The base closes the underside of a small drawing robot for children and carries the mechanism inside it. Datum: table z = 0; x across, y rearward from the body's middle.

- Two shells rest on its rim at z = 20, where the body is about 100 mm wide. Their screws (2.6 mm) rise at (±29.8, -30.8) and (±27.8, 36.8).
- Four round feet, 25 mm across with tops at z = 17, nest into it at (±33, -34) and (±31, 40).
- An inner frame stands on it at z = 27, screwed at (±14, -32) and (±11, 35).
- A cell of 18.6 x 67 mm lies along x at y = 14.5, z = 13, with 1 mm of foam over it. It leaves through the floor, past a 2 mm door, whose trough dips to z = 2.2 under the cell, with screws at (-16, -0.5) and (16, 29.5) that must stay captive.
- The cell's socket, 8.4 x 5.2 mm, sits at (0, 33).
- Motors hang over the cell down to z = 26. Another, 28 mm across at (0, -15), reaches z = 8.
- It must survive a 0.9 m drop. 50,000 a year.

The base has to hold a cell, four feet and a frame within a shallow bowl, so I mould it in ABS with 2 mm walls, parted at the rim.

The floor's inside lies at z = 6, which leaves 2 mm under the low motor. The cell gets a closed bay with 1.4 mm walls. Its roof ends at z = 24.7, so 1.3 mm of air remains below the other motors. A niche behind the bay lets the plug go straight up into its socket.

The rear corners of the bay don't fit within the bowl. At y = 24 the rounded underside ends about 32 mm from the middle, but the door's opening reaches 35.45 mm. Alone, it would break out through the skin on both sides from y = 15 rearward, and sharp corners of the bay would stand up to 2.5 mm outside. The opening therefore has a rim 1.5 mm wide along both ends and round the rear corners to x = ±31, from z = 4 up into the skin, with its outer edges bevelled by 0.5 mm. The door's recess would also leave the bay's walls joined to the floor over only 0.8 mm, which is a weak spot in a drop. A 45° flare round their outer foot brings this to 1.7 mm.

Each foot sits in a pocket with 0.15 mm of clearance all round, which locates it, so one screw per foot is enough.

The frame's four bosses rise to z = 27. They are cored from below up to z = 17.5, which avoids a thick lump over the visible floor. The door's bosses are bored 2.9 mm wide up to z = 11 and threaded only above. A waisted screw can therefore come free of its thread and still hang in the door.

CAD program (CadQuery, mm):

```python
"""Base."""

import math
import cadquery as cq

WALL = 2
DRAFT = 1
LONG_DRAFT = 0.6  # on deep ribs, posts and bores
BOSS, PILOT, CLEAR = 5.6, 2.1, 2.9  # for 2.6 mm thread-forming screws
SEAM_ROW = (0, 55, -4, 128.5, 62, 3.15, 3)
FRONT = (SEAM_ROW, (-8, 54.8, -3.8, 128.3, 62, 3.15, 2.95), (-22, 53.5, -2, 125.5, 62, 3.2, 2.6), (-33, 50, 0, 121.5, 63, 3.3, 2.25),
         (-37.5, 47.5, 7, 119, 65, 3.3, 2.3), (-39, 46.7, 21.5, 118, 67, 3.3, 3.1), (-41, 46.5, 23, 117.5, 68, 3.3, 3.2),
         (-46.5, 45.7, 24, 116.5, 68, 3.3, 3.2), (-48.3, 41.5, 29.5, 112.5, 68, 3.5, 3.5), (-48.5, 37, 37.5, 109, 68, 3.7, 4.2))
REAR = (SEAM_ROW, (14, 54.8, -3.7, 128.2, 62, 3.15, 2.95), (32, 53.3, -2, 127.7, 62, 3.15, 2.6), (53, 40.5, 6, 121, 63, 3, 2.4),
        (57.5, 30, 26, 104, 64, 2.9, 2.6), (58, 10, 54, 76, 65, 2.6, 2.6))
FLOOR_Z, SEAM_Z = 4, 20  # underside and rim of the base
FOOT_D = 25
FOOT_H = 17
FOOT_SEAT_Z = 13.4
FOOT_PLACES = ((33, -34), (31, 40))  # front and rear
FOOT_OFFSET, FOOT_BOSS_Z = 4.5, 17.2  # its screw stands off the middle, toward the body
FEET = [(s * x, y, math.degrees(math.atan2(-math.copysign(1, y), -s))) for x, y in FOOT_PLACES for s in (-1, 1)]  # x, y, way of the screw
FOOT_SCREWS = [(x + FOOT_OFFSET * math.cos(math.radians(a)), y + FOOT_OFFSET * math.sin(math.radians(a))) for x, y, a in FEET]
FRAME_Z = 27
FRAME_SCREWS = [(x, -32) for x in (-14, 14)]
CHARGE_SCREWS = [(x, 35) for x in (-11, 11)]  # through the charge board and the frame
CELL_D = 18.6
CELL_Y = 14.5
CELL_Z = 13
CELL_PAD, CELL_PAD_SQUEEZE = (56, 7, 1.5), 0.5
BAY, BAY_R, BAY_WALL = (69, 19.4), 5.7, 1.4  # the cell's closed bay; 1.3 of air lies between its roof and the motors
BAY_TOP = CELL_Z + CELL_D / 2 + CELL_PAD[2] - CELL_PAD_SQUEEZE
NICHE_W, NICHE_END, NICHE_TOP = 15, 38.5, 18  # behind the bay, open to the door: the plug goes straight up into its socket
DOOR_LAP = 0.8
DOOR_LUG = 7.5
DOOR_PLAY = 0.15
DOOR_RIM = 1.5  # round the door's opening, whose rear corners reach out past the skin
DOOR_SCREWS = [(side * 16, CELL_Y + side * 15) for side in (-1, 1)]
CAPTIVE_L = 12
CAPTIVE_WAIST = (1.9, 7)
CELL_PLUG_Y = 33
RECEPTACLE = (8.4, 5.2)
tan, sin, cos = (lambda a, f=f: f(math.radians(a)) for f in (math.tan, math.sin, math.cos))


def post(d, root, tip, at, draft=DRAFT):
    """Round bosses or holes, d across at the tip and wider toward the root or mouth."""
    length = abs(tip - root)
    cone = cq.Solid.makeCone(d / 2 + length * tan(draft), d / 2, length, cq.Vector(0, 0, root), cq.Vector(0, 0, tip - root))
    return cq.Workplane("XY").pushPoints(at).eachpoint(lambda loc: cone.moved(loc))


def slab(us, vs, root, tip, draft=DRAFT):
    """A rib or pocket that spans us and vs at the tip and is wider toward the root or mouth."""
    more = 2 * abs(tip - root) * tan(draft)
    return (
        cq.Workplane("XY", origin=(sum(us) / 2, sum(vs) / 2, root))
        .rect(abs(us[1] - us[0]) + more, abs(vs[1] - vs[0]) + more)
        .extrude(tip - root, taper=draft)
    )


def about(middle, size):
    return middle - size / 2, middle + size / 2


def spline(rows, t):
    """The row at t (0 to 1) on the cubic B-spline that the control rows span."""
    spans = len(rows) - 3
    knots = [0, 0, 0, *(k / spans for k in range(spans + 1)), 1, 1, 1]
    first = max(0, min(int(t * spans), spans - 1))
    near = list(rows[first:first + 4])
    for level in (1, 2, 3):
        for j in range(3, level - 1, -1):
            f = (t - knots[first + j]) / (knots[first + j + 4 - level] - knots[first + j])
            near[j] = [a + f * (b - a) for a, b in zip(near[j - 1], near[j])]
    return near[3]


def on_section(row, angle):
    y, half, low, high, mid, above, below = row
    reach, n = (high - mid, above) if sin(angle) > 0 else (mid - low, below)
    r = (abs(cos(angle)) ** n + abs(sin(angle)) ** n) ** (-1 / n)
    return cq.Vector(half * r * cos(angle), y, mid + reach * r * sin(angle))


ROUND = [7.5 * k - 90 for k in range(48)]


def closed(points):
    return cq.Wire.assembleEdges([cq.Edge.makeSpline(points, periodic=True, parameters=list(range(len(points) + 1)))])


def skin_section(rows, t, inset):
    """The outline at t, moved inward square to the skin."""
    points, way = [], math.copysign(1, rows[-1][0])
    for angle in ROUND:
        here = on_section(spline(rows, t), angle)
        along = on_section(spline(rows, t + 0.001), angle) - on_section(spline(rows, t - 0.001), angle)
        across = on_section(spline(rows, t), angle + 0.5) - on_section(spline(rows, t), angle - 0.5)
        moved = here - (along if t else cq.Vector(0, way, 0)).cross(across).normalized() * (inset * way)
        points.append(cq.Vector(moved.x, here.y - way * inset * t, moved.z) if t in (0, 1) else moved)
    return closed(points)


def skin(rows, inset=0):
    """The front or rear half of the body as a solid, inset from the outside."""
    count = 3 * len(rows)
    sections = [skin_section(rows, 1 - (1 - k / count) ** 1.3, inset) for k in range(count + 1)]
    return cq.Workplane(obj=cq.Solid.makeLoft(sections))


def foot_rooms(more):
    """The rooms of the feet, enlarged all round and drawn straight down from their widest line."""
    r, mid = FOOT_D / 2 + more, FOOT_H / 2
    crown = [(more + FOOT_D / 2 * cos(a), mid + (mid + more) * sin(a)) for a in range(0, 91, 15)]
    room = (
        cq.Workplane("XZ")
        .spline(crown, tangents=[(-0.02, 1), (-1, 0)])
        .lineTo(0, FOOT_H + more)
        .lineTo(0, 0)
        .lineTo(r + mid * 0.02, 0)
        .close()
        .revolve(360, (0, 0, 0), (0, 1, 0))
        .val()
    )
    return cq.Workplane("XY").newObject([room.moved(cq.Location((x, y, 0), (0, 0, 1), a)) for x, y, a in FEET])


def bowl(inset):
    layer = cq.Workplane("XY", origin=(0, 0, FLOOR_Z + inset)).box(130, 130, SEAM_Z - FLOOR_Z - inset, centered=(True, True, False))
    return skin(FRONT, inset).intersect(layer).union(skin(REAR, inset).intersect(layer))


def cell_bay(more, root):
    """The room of the cell and the niche of its plug, from root upward and enlarged by more."""
    return (
        slab(about(0, BAY[0] + 2 * more), about(CELL_Y, BAY[1] + 2 * more), root, BAY_TOP + more)
        .edges("|X and >Z")
        .fillet(BAY_R + more)
        .union(slab(about(0, NICHE_W + 2 * more), (CELL_Y, NICHE_END + more), root, NICHE_TOP + more))
    )


def door_plate(more):
    """The door's outline, enlarged by more."""
    lap, lug = DOOR_LAP + more, DOOR_LUG + 2 * more
    tab = NICHE_END + lap - CELL_Y
    plate = (
        cq.Workplane("XY", origin=(0, CELL_Y, FLOOR_Z))
        .rect(BAY[0] + 2 * lap, BAY[1] + 2 * lap)
        .extrude(WALL)
        .edges("|Z")
        .fillet(lap)
    )
    plate = plate.union(
        cq.Workplane("XY", origin=(0, CELL_Y + tab / 2, FLOOR_Z))
        .rect(NICHE_W + 2 * lap, tab)
        .extrude(WALL)
        .edges("|Z")
        .fillet(lap)
    )
    for x, y in DOOR_SCREWS:
        plate = plate.union(
            cq.Workplane("XY", origin=(x, (y + CELL_Y) / 2, FLOOR_Z))
            .slot2D(abs(y - CELL_Y) + lug, lug, 90)
            .extrude(WALL)
        )
    return plate


frame_screws, inner = FRAME_SCREWS + CHARGE_SCREWS, FLOOR_Z + WALL
thread, tip = FLOOR_Z + CAPTIVE_WAIST[1], FLOOR_Z + CAPTIVE_L

inside = (
    foot_rooms(WALL)
    .union(post(BOSS + 2.6, inner, SEAM_Z, FOOT_SCREWS))
    .union(post(BOSS + 2 * (FRAME_Z - SEAM_Z) * tan(LONG_DRAFT), inner - 1, SEAM_Z, frame_screws, draft=LONG_DRAFT))
)
for x, y in DOOR_SCREWS:  # roofs over the door's lugs, and webs from their bosses to the bay
    inside = (
        inside
        .union(slab(about(x, DOOR_LUG + 4), about(y, DOOR_LUG + 4), inner - 1, inner + 1.5))
        .union(slab(about(x, BOSS - 1), (y, (y + CELL_Y) / 2), inner, tip + 1))
    )
inside = (
    inside
    .union(post(BOSS, inner, tip + 2.3, DOOR_SCREWS))
    # flares round the foot of the bay and the niche, whose walls the door's recess undercuts
    .union(slab(about(0, BAY[0] + 2 * BAY_WALL), about(CELL_Y, BAY[1] + 2 * BAY_WALL), inner - 1, inner + 2, draft=45))
    .union(slab(about(0, NICHE_W + 2 * BAY_WALL), (CELL_Y, NICHE_END + BAY_WALL), inner - 1, inner + 2, draft=45))
)

# its top ends within the bowl, so that it leaves the mould downward
rim_lap = DOOR_LAP + DOOR_PLAY + DOOR_RIM
rim = (
    slab(about(0, BAY[0] + 2 * rim_lap), about(CELL_Y, BAY[1] + 2 * rim_lap), FLOOR_Z + 6, FLOOR_Z)
    .edges()
    .chamfer(0.5)
)

base = (
    bowl(0)
    .union(rim)  # before the bowl is hollowed, so that it stays outside
    .cut(bowl(WALL).cut(inside))
    .union(cell_bay(BAY_WALL, inner - 0.5))
    .union(post(BOSS, SEAM_Z, FRAME_Z, frame_screws, draft=LONG_DRAFT))
    .cut(foot_rooms(0.15))
    .cut(post(BOSS + 0.2, FOOT_SEAT_Z, FOOT_BOSS_Z, FOOT_SCREWS))
    .cut(cq.Workplane("XY", origin=(0, 0, FOOT_BOSS_Z)).pushPoints(FOOT_SCREWS).circle(CLEAR / 2).extrude(SEAM_Z - FOOT_BOSS_Z))
    .cut(post(PILOT - 0.1, FRAME_Z, FRAME_Z - 8, frame_screws, draft=LONG_DRAFT))
    .cut(post(CLEAR, FLOOR_Z, FRAME_Z - 9.5, frame_screws, draft=LONG_DRAFT))
    .cut(door_plate(DOOR_PLAY))
    .cut(cell_bay(0, inner - 1))
    .cut(slab(about(0, RECEPTACLE[0] + 0.2), about(CELL_PLUG_Y, RECEPTACLE[1] + 0.2), NICHE_TOP, NICHE_TOP + BAY_WALL, draft=0))
    .cut(post(CLEAR, inner, thread, DOOR_SCREWS, draft=LONG_DRAFT))
    .cut(post(PILOT - 0.1, thread, tip + 0.8, DOOR_SCREWS, draft=LONG_DRAFT))
)

result = base
```
